This is the soft face of a vacuum gripper, the part that touches the goods. It lifts trays by their tops, which are film or card and not quite flat. Trays are 300 to 400 mm long, 200 to 300 wide and up to 38 kg. They are swung sideways at up to 5 m/s²; count on a friction of 0.5.

It sits under a flat aluminium plate of 400 x 200. From the plate's middle, 24 air holes of 1 mm lie in 8 columns 45 apart and 3 rows 54 apart, and behind them is a vacuum of 0.7 bar. Each hole must work on its own, so that an uncovered one does not rob the others. Screw heads 7.6 across and 2.2 high stand along the plate's edges, on lines 92 and 192 from its middle.

It wears and is replaced in the field. First fittings: 100 a year.

Uneven film asks for something soft and thick, so I use 20 mm closed-cell sponge foam, laser-cut and glued to the plate. Open-cell foam would let air through the walls, and the cells would not hold their vacuum. A worn pad is peeled off and a new one stuck on.

Every air hole gets a cell of its own, 35 x 44 with corners of 6. On the 45 x 54 grid that leaves walls of 10 between cells. One cell has 1,509 mm² and lifts 106 N at 0.7 bar.

The load asks 38 x 9.81 + 38 x 5 / 0.5 = 750 N. A tray of 400 covers all 24 cells, 2,500 N. One of 300 x 200 covers 6 columns of 3, still 1,900 N.

Outside, the pad is 374 x 174. That gives a rim of 11 to 12 round the outer cells and keeps it about 1 mm inside the screw heads. At 20 thick it can be pressed to a fraction of its height before a 2.2 mm head touches a tray.

The model, in CadQuery:

```python
"""Foam pad. It lies inside the ring of screws. At -0.7 bar each cell lifts 105 N, and all 2530 N: 38 kg swung at 5 m/s2 with a friction of 0.5 asks 750."""

import cadquery as cq

GRIPPER = (400, 200, 42)
GRIPPER_CORNER = 26
FOAM = 20
PORTS = [((i - 3.5) * 45, (j - 1) * 54) for i in range(8) for j in range(3)]
FOAM_CELL = (35, 44, 6)

cells = (
    cq.Workplane("XY")
    .pushPoints(PORTS)
    .rect(FOAM_CELL[0], FOAM_CELL[1])
    .extrude(FOAM)
    .edges("|Z")
    .fillet(FOAM_CELL[2])
)

pad = (
    cq.Workplane("XY")
    .rect(GRIPPER[0] - 26, GRIPPER[1] - 26)
    .extrude(FOAM)
    .edges("|Z")
    .fillet(GRIPPER_CORNER - 10)
    .cut(cells)
)

result = pad
```
